Dry box for a pipe crawler's power and drive boards; 60 a year, 1.5 MPa of water outside.

- Datum: x from the centreline, y rearward from the front face, z from the towing frame's top.
- Frame: aluminium, M4 screws from below at x = ±25, y = 35 and 51.
- Boards: two, 60 × 42 × 1.6 mm, stacked 18 mm apart, centred at y = 44, holes at ±26 and ±17. The lower one has pins underneath. Plugs and wires rise 14.5 mm above the upper one.
- A brake resistor with a TO-220 base sheds up to 47 W when the crawler is hauled.
- Lid: on top, 6 mm thick, with a spigot 1 mm deep that enters the box's mouth with 0.1 mm of play all round; its leads need slack to lift it.
- Sockets, 7/16-20 UNF: front at x = ±14, z = 32; rear at x = −22, z = 30. A test port, M5, at the rear.
- A 33 mm can passes on the +x side: axis at z = 61, from x = 70, y = 37, running rearward and 13 degrees inward.

Sixty boxes a year don't repay a casting die, and cast walls could leak at this pressure, so the box is milled from 6061 block and anodised.

The body is 92 × 74 mm and its rim stands at z = 52. The lower board lies on ledges at z = 14, over a sump 3 mm deeper for its pins; the stack and its plugs then end just under the lid. The room runs on ahead of the boards as a front bay, which holds the resistor and the slack of the lid's leads.

The front wall is 6 mm. Over its 34 mm height it sees 6 × (1.5 × 34² / 8) / 6² = 36 MPa, before the socket holes.

A foot 12 mm deep stands on the frame and takes the M4 threads, which end below the board's well. Its tongue runs forward under the resistor and leads the heat into the frame. The rear corners have 11 mm radii, so that a lid of the same outline clears the can.

The model, in CadQuery:

```python
"""Electronics housing.

The program keeps the crawler's coordinates: the box's front face lies at y = 281 and the towing frame's top at z = 40.
"""

import math
import cadquery as cq

PITCH = {2: 0.4, 2.5: 0.45, 3: 0.5, 4: 0.7, 5: 0.8}
GLAND = {1: (1.4, 0.75), 1.5: (2, 1.15), 2: (2.7, 1.55)}  # O-ring cord: groove width, depth
PORT_D, PORT_PITCH = 11.11, 1.27  # 7/16-20 UNF port of a wet-mate bulkhead connector
DRILL_POINT = 140
SIDES = (1, -1)
PY = (0, 1, 0)
NY = (0, -1, 0)
PZ = (0, 0, 1)
NZ = (0, 0, -1)
AXLE_Z = 30
LUG_Y = 10
SPINE_Z = AXLE_Z + LUG_Y
BOX_X = 46
BOX_Y = 281
BOX_END = 355
BOX_CUT = 22
BOX_BOTTOM = 52
BOX_TOP = 92
BOX_WAIST = 39.5
LID_SCREWS = [(s * 41.5, y) for s in SIDES for y in (307, 340)]
BOX_FLOOR, LEDGE_Z, LEDGE_X, SUMP_Z, BOX_SCREWS = 58, 54, 21, 51, [(s * 25, y) for s in SIDES for y in (316, 332)]
BOX_PORTS, TETHER_PORT, BOX_VENT = [(14, 72), (-14, 72)], (-22, 70), (20, 70)
BOARD_W = 60
BOARD_H = 42
BOARD_Y = 325
BOARD_HOLES = [(s * 26, t * 17) for s in SIDES for t in SIDES]
BRAKE_AT = (-3, 294)


def pilot(d, pitch):
    """The drill that goes before the tap."""
    return round((d - pitch) * 20) / 20


def bore(at, way, profile):
    """A profile of (radius, depth) points, turned about the hole's axis."""
    normal = cq.Vector(1, 0, 0).cross(cq.Vector(way))
    plane = cq.Plane(origin=at, xDir=(1, 0, 0), normal=normal)
    return cq.Workplane(plane).polyline(profile).close().revolve(360, (0, 0), (0, 1))


def tapped(at, way, m, depth):
    """A blind thread is drilled two pitches deeper than it is tapped."""
    r, drill_r = m / 2, pilot(m, PITCH[m]) / 2
    end = depth + 2 * PITCH[m]
    tip = end + drill_r / math.tan(math.radians(DRILL_POINT / 2))
    return bore(at, way, [(0, 0), (r, 0), (r, depth), (drill_r, depth), (drill_r, end), (0, tip)])


def through(at, way, d, depth):
    return bore(at, way, [(0, 0), (d / 2, 0), (d / 2, depth), (0, depth)])


def rounded(corners, z):
    """A closed outline at height z through corners (x, y, radius)."""
    outline = cq.Workplane("XY", origin=(0, 0, z))
    for i, (x, y, r) in enumerate(corners):
        p = cq.Vector(x, y)
        a = (cq.Vector(*corners[i - 1][:2]) - p).normalized()
        b = (cq.Vector(*corners[(i + 1) % len(corners)][:2]) - p).normalized()
        half = a.getAngle(b) / 2
        back = r / math.tan(half)
        start, end = p + a * back, p + b * back
        middle = p + (a + b).normalized() * (r / math.sin(half) - r)
        outline = outline.lineTo(start.x, start.y) if i else outline.moveTo(start.x, start.y)
        outline = outline.threePointArc((middle.x, middle.y), (end.x, end.y))
    return outline.close()


def both_sides(corners):
    """The right half of an outline, and its mirror image."""
    return [*corners, *[(-x, y, r) for x, y, r in reversed(corners)]]


def oblong(x0, x1, y0, y1, r):
    return [(x0, y0, r), (x1, y0, r), (x1, y1, r), (x0, y1, r)]


def seal_groove(loop, out, cord, z):
    """Groove for a face O-ring that runs at a distance out around loop."""
    width, depth = GLAND[cord]
    outer = rounded(loop, z).offset2D(out + width / 2).extrude(-depth)
    inner = rounded(loop, z).offset2D(out - width / 2).extrude(-depth)
    return outer.cut(inner)


BOX_OUTLINE = both_sides([
    (BOX_X - BOX_CUT, BOX_Y, 3), (BOX_X, BOX_Y + BOX_CUT, 3), (BOX_X, 312, 1), (BOX_WAIST, 312, 4.2), (BOX_WAIST, 335, 4.2), (BOX_X, 335, 1), (BOX_X, BOX_END, 11),
])
BOX_ROOM = both_sides([(21.5, BOX_Y + 6, 5.2), (33, 298.5, 5.2), (33, BOX_END - 6, 5.2)])
BOX_SOCKETS = [
    *[through((x, BOX_Y, z), PY, PORT_D, 6) for x, z in BOX_PORTS],
    through((TETHER_PORT[0], BOX_END, TETHER_PORT[1]), NY, PORT_D, 6),
]
BOX_VENT_HOLE = through((BOX_VENT[0], BOX_END, BOX_VENT[1]), NY, 5, 6)
BOX_STUDS = [tapped((x, BOARD_Y + y, LEDGE_Z), NZ, 3, 5.3) for x, y in BOARD_HOLES]
BRAKE_TAP = tapped((*BRAKE_AT, BOX_FLOOR), NZ, 3, 6)
BOX_WELL = oblong(-BOARD_W / 2 - 1.5, BOARD_W / 2 + 1.5, BOARD_Y - BOARD_H / 2 - 1.5, BOARD_Y + BOARD_H / 2 + 1.5, 4.2)  # the power board lies in it
BOX_FOOT = both_sides([(9, BOX_Y + 5, 4), (9, 299, 8.2), (35, 299, 7.7), (35, BOX_END - 4, 7.7)])  # its tongue leads the brake resistor's heat on into the tow frame
BOX_FOOT_TAPS = [tapped((x, y, SPINE_Z), PZ, 4, 9.1) for x, y in BOX_SCREWS]  # they end under the well
BOX_HOLES = [*BOX_SOCKETS, BOX_VENT_HOLE, *BOX_STUDS, BRAKE_TAP, *BOX_FOOT_TAPS, *[tapped((x, y, BOX_TOP), NZ, 3, 8) for x, y in LID_SCREWS]]
BOX_SUMP = oblong(-LEDGE_X, LEDGE_X, BOARD_Y - BOARD_H / 2 - 1, BOARD_Y + BOARD_H / 2 + 1, 8.2)  # for the board's pins

housing = (
    rounded(BOX_OUTLINE, BOX_BOTTOM).extrude(BOX_TOP - BOX_BOTTOM)
    .union(rounded(BOX_FOOT, SPINE_Z).extrude(BOX_BOTTOM - SPINE_Z))
    .cut(rounded(BOX_ROOM, BOX_FLOOR).extrude(BOX_TOP))
    .cut(rounded(BOX_WELL, LEDGE_Z).extrude(BOX_TOP))
    .cut(rounded(BOX_SUMP, SUMP_Z).extrude(BOX_TOP))
    .cut(seal_groove(BOX_ROOM, 2.8, 1.5, BOX_TOP))
)
for hole in BOX_HOLES:
    housing = housing.cut(hole)

result = housing
```
